- One of four sockets in a cable connector: grips a plug pin in front and takes a soldered core behind.
- Datum: the pin's axis, and the contact's front end; "out" points away from the connector's axis.
- Pin: ⌀1.6 mm, guided by a ⌀1.8 mm throat just ahead, so up to 0.1 mm off centre.
- Plastic housing, entered from behind: a seat 3.24 mm wide, from 1.27 mm inside to 1.17 mm outside the pin's axis, 6.25 to 9.25 mm back. In front of it the floor steps up 0.3 mm as a stop. The housing ends at 24.7 mm for one contact and at 23.7 mm for the other three.
- Core: up to 1 mm², soldered from outside, behind the housing, with about 4 mm of room.
- Current 8 A; 1,000 matings; -20 to +60 °C.
- It must stay put while a core is soldered.
- 800,000 a year.

Turning and slotting 800,000 sockets a year would be dear, so a progressive die folds each from 0.3 mm phosphor bronze strip. Silver plating keeps the resistance low.

Two beams run forward from a U-shaped channel and close to 1.17 mm. Each is 1.45 mm wide and moves 0.215 mm on the pin. With E = 110,000 MPa and 5.5 mm of free length, that gives 1.4 N and about 350 MPa. A pin 0.1 mm off centre raises it to about 520 MPa, which calls for hard strip.

The lips flare to 1.84 mm, just wider than the throat, so the pin never meets a cut edge.

Two barbs on each wall rise to 1.3 and 1.4 mm and bite into the seat's roof, the rear one higher so that it finds fresh plastic. The channel's front edge meets the stop. Its open rear end is the solder cup, 2.7 mm wide inside.

The part in FreeCAD (millimetres):

```python
"""Contact. A channel with two sprung beams in front and a solder cup behind; y = 0 at its lips."""

from math import cos, radians, sin, tan
import FreeCAD as App
import Part
from FreeCAD import Vector

INSERT_END = 26
BITE = 0.2
STRIP_T, STRIP_R, CONTACT_W = 0.3, 0.6, 3.3
CONTACT_Y, FLOOR_Z, WALL_Z = 1.3, -1.3, 1.05
BEAM_L, BEAM_ANGLE, BEAM_ROOT = 5, 9, 0.5
LIP_L, LIP_ANGLE = 0.75, 25
BARB_PITCH, BARBS, CUP_L = 1.4, 2, 4
BEAM_Z, ROOM_Z = FLOOR_Z + STRIP_R + STRIP_T, WALL_Z + 0.15
BARB_Z = ROOM_Z + BITE
CHANNEL_Y, CONTACT_L = LIP_L + BEAM_L + BEAM_ROOT, INSERT_END + CUP_L - CONTACT_Y


def wall_edge():
    """The top edge of a contact's wall, (y, z) from front to back: barbs, each higher than the one before, then the solder cup."""
    barbs = [(CHANNEL_Y + (i + along) * BARB_PITCH, z) for i in range(BARBS) for top in [BARB_Z - (BARBS - 1 - i) * 0.1] for along, z in ((0, WALL_Z), (0.7, top), (0.9, top))]
    return [*barbs, (CHANNEL_Y + BARBS * BARB_PITCH, WALL_Z), (CONTACT_L - 1, WALL_Z), (CONTACT_L, WALL_Z - 1)]


def trough(width, floor, radius):
    """A block as long as the channel, up to the barbs, with its two lower edges rounded."""
    block = Part.makeBox(width, CONTACT_L - CHANNEL_Y, BARB_Z - floor, Vector(-width / 2, CHANNEL_Y, floor))
    lower = [
        e for e in block.Edges
        if abs(e.tangentAt(e.FirstParameter).y) > 0.99 and e.CenterOfMass.z < floor + radius
    ]
    return block.makeFillet(radius, lower)


def beam_side(side):
    """One side of the right beam, (x, y) from root to lip with sharp bends; side is 1 for outside, -1 for inside."""
    t = side * STRIP_T / 2
    beam, lip = radians(BEAM_ANGLE), radians(LIP_ANGLE)
    miter = t / cos((lip + beam) / 2)
    return [
        (wall_x + t, CHANNEL_Y),
        (wall_x + t, LIP_L + BEAM_L - t * tan(beam / 2)),
        (crest_x + miter * cos((lip - beam) / 2), LIP_L + miter * sin((lip - beam) / 2)),
        (crest_x + LIP_L * tan(lip) + t * cos(lip), t * sin(lip)),
    ]


wall_x = (CONTACT_W - STRIP_T) / 2
crest_x = wall_x - BEAM_L * tan(radians(BEAM_ANGLE))

# Channel, with the barbs and the solder cup cut into its walls
channel = trough(CONTACT_W, FLOOR_Z, STRIP_R + STRIP_T).cut(
    trough(CONTACT_W - 2 * STRIP_T, FLOOR_Z + STRIP_T, STRIP_R)
)
outline = [*wall_edge(), (CONTACT_L, BARB_Z + 1), (CHANNEL_Y, BARB_Z + 1)]
points = [Vector(-CONTACT_W, y, z) for y, z in outline]
above_walls = Part.Face(Part.makePolygon(points + points[:1])).extrude(Vector(2 * CONTACT_W, 0, 0))
channel = channel.cut(above_walls)

# Sprung beam, bent inwards at its root and outwards at its lip
outside, inside = beam_side(1), beam_side(-1)
points = [Vector(x, y, BEAM_Z) for x, y in outside + inside[::-1]]
beam = Part.Face(Part.makePolygon(points + points[:1])).extrude(Vector(0, 0, WALL_Z - BEAM_Z))
for (x, y), radius in (
    (inside[1], STRIP_R),
    (outside[1], STRIP_R + STRIP_T),
    (outside[2], STRIP_R),
    (inside[2], STRIP_R + STRIP_T),
):
    middle = Vector(x, y, (BEAM_Z + WALL_Z) / 2)
    bend = min(beam.Edges, key=lambda e: e.CenterOfMass.distanceToPoint(middle))
    beam = beam.makeFillet(radius, [bend])

other_beam = beam.mirror(Vector(0, 0, 0), Vector(1, 0, 0))
result = channel.fuse([beam, other_beam]).removeSplitter()
Part.show(result)
```
